A robot's thumb is a hollow digit in two halves that meet at y 0; this is the half on the −y side, and each of the two hands has one, 1,000 a year. The thumb bends by 60° about the y axis at the origin and points along z, with its end near z 70, curving toward +x. A servo 18 mm thick (y ±9) sits in its root and turns it. The servo's body, 18 mm wide, reaches 29 mm back from the axis: 62° from −z toward −x with the thumb open, 2° with it fully bent. On the servo's shaft, from y −9.5 to −12, sits a metal arm, 2.5 mm thick and 7 wide, with round ends centred on z 0 and z 12; it gives this half its share, 0.65 N m, of the thumb's 1.3 N m. Visitors will shake this hand.

The torque enters at one small metal arm, so the shell is built round its seat. A pocket with 0.1 mm all round for adhesive takes the arm, and a raised rim backs it up. 0.65 N m over 12 mm is 54 N, spread along the arm's flanks, which PC-ABS bears easily. Driving the plastic by the bare shaft would soon round out the hole.

Elsewhere the wall is 2 mm and the digit is hollow, which keeps it light. The root is cut open up to y −9.4, so the shell straddles the 18 mm servo with 0.4 mm to spare. The cut's slanting edge lets the thumb bend past the servo's body. On the +x side, though, the cut leaves a lip of wall that thins to nothing, along a line from z −9.7 at the seam to about z −5 at y −9.4: a sharp edge of about 50° in the fork between thumb and palm, where a visitor's hand lies. Before the mould is made, the cut's outer edges must be rounded by 0.5 mm over their whole length, which leaves the lip about 0.9 mm thick at its end. The model still lacks this rounding.

The half is moulded with its opening toward the seam, so it needs no slides, and its walls lean 3°, but for those of the arm's pocket, which are straight and only 2.6 mm high. It stops 0.05 mm short of y 0, to leave a thin glue line to the other half. The outside is painted dark.

CAD program (build123d, mm):

```python
"""Front thumb shell."""

import math
from bisect import bisect
from itertools import accumulate
from build123d import *

X, Y, Z = Vector(1, 0, 0), Vector(0, 1, 0), Vector(0, 0, 1)
BOTH = (1, -1)
LEAD = 0.5  # lead-in chamfer
SEAM = 0.5
BOND = 0.1
SEAM_DRAFT, SHUT_DRAFT = 1.5, 3  # of a shell at its seam, and where steel shuts on steel
HORN = (12, 3.5, 2.5)
HORN_SEAT = 9.5
HAND_WALL = 2
TORSO_SKIN = [(-22, -120, 120, -99, 99, 2.2, 2.2, 0), (15, -121, 121, -100, 100, 2.2, 2.2, 0), (70, -121, 121, -101, 100, 2.4, 2.5, 0), (135, -123, 123, -102, 102, 2.5, 2.7, 0),
              (180, -136, 136, -105, 106, 2.5, 2.8, 0), (222, -145, 145, -115, 110, 2.7, 2.9, 0), (255, -146, 146, -119, 112, 2.9, 3, 0), (300, -146, 146, -114, 112, 2.9, 3, 0),
              (345, -145, 145, -98, 104, 2.8, 2.9, 0), (365, -137, 137, -84, 93, 2.7, 2.7, 0), (380, -121, 121, -68, 78, 2.6, 2.6, 0), (392, -98, 98, -50, 60, 2.5, 2.5, 0), (398, -72, 72, -30, 38, 2.4, 2.4, 0)]
WAIST_SKIN = [(-40, -154, 154, -108, 140, 2.8, 5, 0), (25, -159, 159, -114, 144, 2.8, 5, 0), (46, -154, 154, -112.5, 139, 2.7, 4.4, 0), (70, -143, 143, -108, 126, 2.5, 3.3, 0),
              (98, -131, 131, -102, 106, 2.3, 2.4, 0), (128, -119, 119, -97, 96, 2.2, 2.2, 0)]
SHANK_SKIN = [(-336, -36, 36, -31, 34, 2.8, 3, 0), (-290, -42, 42, -39, 56, 2.7, 4.5, 0), (-238, -51, 51, -47, 73, 2.8, 5.5, 0), (-170, -51, 51, -51, 74, 2.8, 6, 0), (-85, -50, 50, -54, 66, 2.8, 6, 0),
              (-22, -44, 44, -55, 48, 3, 4, 0), (-10, -41, 41, -50, 44, 3.2, 4, 0), (0, -37, 37, -41, 40, 3.4, 4, 0)]
THUMB_SKIN = [(-13.5, -5, 5, -5, 5, 2.3, 2.3, 0), (-8, -12, 12, -12, 12, 2.4, 2.4, 0), (0, -14.5, 14.5, -14.5, 14.5, 2.6, 2.6, 0), (16, -16, 14, -14.5, 14.5, 2.6, 2.6, 0), (36, -12, 14, -12.5, 12.5, 2.5, 2.5, 1),
              (52, -2, 22, -10.5, 10.5, 2.4, 2.4, 10), (65, 12, 31, -8, 8, 2.2, 2.2, 22), (70, 22, 30, -3.5, 3.5, 2, 2, 26)]
STEEP_SKINS = (WAIST_SKIN, SHANK_SKIN)
SWELLS = [(TORSO_SKIN, (66, 288, 50, 5), (88, 290, 46, 5)), (TORSO_SKIN, (76, 25, 40, 3.5), (62, 200, 40, 1.5)), (SHANK_SKIN, (0, -225, 8, 0), (0, -336, 28, 5))]
WAY = {"x": X, "y": Y, "z": Z}
ACROSS = {"x": Plane.YZ, "y": Plane.XZ, "z": Plane.XY}
FAR = 500


def spot(axis, at, level):
    return ACROSS[axis].from_local_coords(at) + WAY[axis] * level


def circle_of(d, count, at=(0, 0), turn=0.5):
    """Points on a bolt circle; the first lies that share of a step from the first axis."""
    return [(at[0] + d / 2 * math.cos(a), at[1] + d / 2 * math.sin(a)) for a in (math.tau * (k + turn) / count for k in range(count))]


def outline(corners):
    """A polygon of (u, v) or (u, v, corner radius)."""
    with BuildSketch() as sketch:
        with BuildLine():
            Polyline([c[:2] for c in corners], close=True)
        make_face()
        for u, v, radius in (c for c in corners if len(c) > 2 and c[2]):
            fillet(sketch.vertices().sort_by_distance((u, v, 0))[0], radius)
    return sketch.sketch


def lobes(circles):
    """The outline that runs anticlockwise round circles (u, v, radius); a negative radius is a hollow."""
    tangents = []
    for (u0, v0, r0), (u1, v1, r1) in zip(circles, circles[1:] + circles[:1]):
        a = math.atan2(v1 - v0, u1 - u0) - math.acos((r0 - r1) / math.hypot(u1 - u0, v1 - v0))
        tangents.append((Vector(u0 + r0 * math.cos(a), v0 + r0 * math.sin(a)), Vector(u1 + r1 * math.cos(a), v1 + r1 * math.sin(a))))
    with BuildSketch() as sketch:
        with BuildLine():
            for (start, end), (following, _) in zip(tangents, tangents[1:] + tangents[:1]):
                Line(start, end)
                if (following - end).length > 1e-6:
                    TangentArc(end, following, tangent=end - start)
        make_face()
    return sketch.sketch


def pad(sketch, axis, start, end, mode=Mode.ADD):
    extrude(Pos(WAY[axis] * start) * (ACROSS[axis] * sketch), amount=end - start, dir=WAY[axis], mode=mode)


def pocket(sketch, axis, start=-FAR, end=FAR):
    pad(sketch, axis, start, end, Mode.SUBTRACT)


def drafted(sketch, axis, start, end, angle=SHUT_DRAFT, mode=Mode.ADD):
    """A pad that narrows from start to end."""
    extrude(Pos(WAY[axis] * start) * (ACROSS[axis] * sketch), amount=abs(end - start), dir=WAY[axis] * math.copysign(1, end - start), taper=angle, mode=mode)


def even(rows, count):
    """Rows at even steps, on curves that pass through the given ones and never overshoot them."""
    steps = [math.hypot(b[0] - a[0], max(abs(v - u) for u, v in zip(a[1:5], b[1:5]))) for a, b in zip(rows, rows[1:])]
    rates = [[(v - u) / h for u, v in zip(a, b)] for a, b, h in zip(rows, rows[1:], steps)]
    slopes = [rates[0], *([2 * p * q / (p + q) if p * q > 0 else 0 for p, q in zip(a, b)] for a, b in zip(rates, rates[1:])), rates[-1]]
    run, out = [0, *accumulate(steps)], []
    for s in (run[-1] * i / (count - 1) for i in range(count)):
        k = min(bisect(run, s), len(steps)) - 1
        t, h = (s - run[k]) / steps[k], steps[k]
        out.append([(1 + 2 * t) * (1 - t) ** 2 * a + t * (1 - t) ** 2 * h * p + t * t * (3 - 2 * t) * b + t * t * (t - 1) * h * q
                    for a, b, p, q in zip(rows[k], rows[k + 1], slopes[k], slopes[k + 1])])
    return out


def swell(x, z, start, end):
    run, to = Vector(end[:2]) - start[:2], Vector(abs(x), z) - start[:2]
    t = min(max(to.dot(run) / run.length**2, 0), 1)
    half, rise = (a + t * (b - a) for a, b in zip(start[2:], end[2:]))
    return rise * math.cos(math.pi / 2 * min((to - run * t).length / half, 1)) ** 2


def inset_rows(rows, wall=0.0, shut=(False, False)):
    """Even rows, drawn in by a wall; they then run past an end that isn't shut."""
    stations, fine = even(rows, 2 * len(rows) + 4), even(rows, 900)
    if wall:
        z0, z1 = rows[0][0], rows[-1][0]
        low, high = z0 + (wall if shut[0] else -LEAD), z1 - (wall if shut[1] else -LEAD)
        for row in stations:
            row[0] = low + (row[0] - z0) * (high - low) / (z1 - z0)
            near = [(f, math.sqrt(max(wall**2 - (f[0] - row[0]) ** 2, 0))) for f in fine if abs(f[0] - row[0]) <= wall + 1e-6]
            row[1:5] = [way * max(way * f[i] + inset for f, inset in near) for i, way in zip(range(1, 5), BOTH * 2)]
    return stations


def arch(rows, row, half, axis, foot, tilt=0, count=16):
    """One row as an arch that stands on the seam, and leans in from it by the draft."""
    z, *ends, crown = *row[:3], row[7]
    depth, full = half * row[3 + (half > 0)] - foot, row[5 + (half > 0)]
    lean, points = depth * math.tan(math.radians(SEAM_DRAFT if rows in STEEP_SKINS else SHUT_DRAFT)), []
    for u, v in circle_of(2, 2 * count, turn=0)[: count + 1]:
        r = (abs(u) ** full + abs(v) ** full) ** (-1 / full)
        along = crown + (abs(ends[u > 0] - crown) - lean * r * v) * r * u
        rise = sum(swell(along, z, *line) for of, *line in SWELLS if of is rows and half < 0 and v > 0.1)
        points.append(spot(axis, (along, z + tilt * lean * r * v), half * (foot + depth * r * v + rise)))
    ways = [spot(axis, (-lean, s * tilt * lean), s * half * depth) * (math.pi / count) for s in BOTH]
    return Edge.make_spline(points, ways, parameters=list(range(count + 1)), scale=False)


def half_skin(rows, half, axis="y", wall=0.0, shut=(False, False)):
    """The solid on one side of the seam; a shut end has draft. With a wall: the room inside it, which reaches past the seam."""
    stations = inset_rows(rows, wall, shut)
    fade = [max(1 - k / 4, 0) for k in range(len(stations))]
    tilts = [shut[0] * low - shut[1] * high for low, high in zip(fade, fade[::-1])]
    arches = [arch(rows, row, half, axis, -LEAD if wall else SEAM / 2, tilt) for row, tilt in zip(stations, tilts)]
    return Solid.make_loft([Wire([curve, Edge.make_line(curve @ 1, curve @ 0)]) for curve in arches])


def thumb_skin(half, wall=0.0):
    return Pos(0, half * (BOND - SEAM) / 2, 0) * half_skin(THUMB_SKIN, half, "y", wall, (True, True))


half = -1

length, radius, thick = HORN
with BuildPart() as p:
    add(thumb_skin(half))
    with BuildPart(mode=Mode.SUBTRACT):
        add(thumb_skin(half, HAND_WALL))
        drafted(lobes([(0, z, radius + 1.6) for z in (0, length)]), "y", half * HORN_SEAT, half * 16, -SHUT_DRAFT, Mode.SUBTRACT)
    pocket(lobes([(0, z, radius + BOND) for z in (0, length)]), "y", 0, half * (HORN_SEAT + thick + BOND))
    drafted(outline([(10.5, 0), (10.5, -20), (-30, -20), (-30, -4), (-8, 7.5)]), "y", 0, half * (HORN_SEAT - BOND), mode=Mode.SUBTRACT)  # for the servo

result = p.part
```
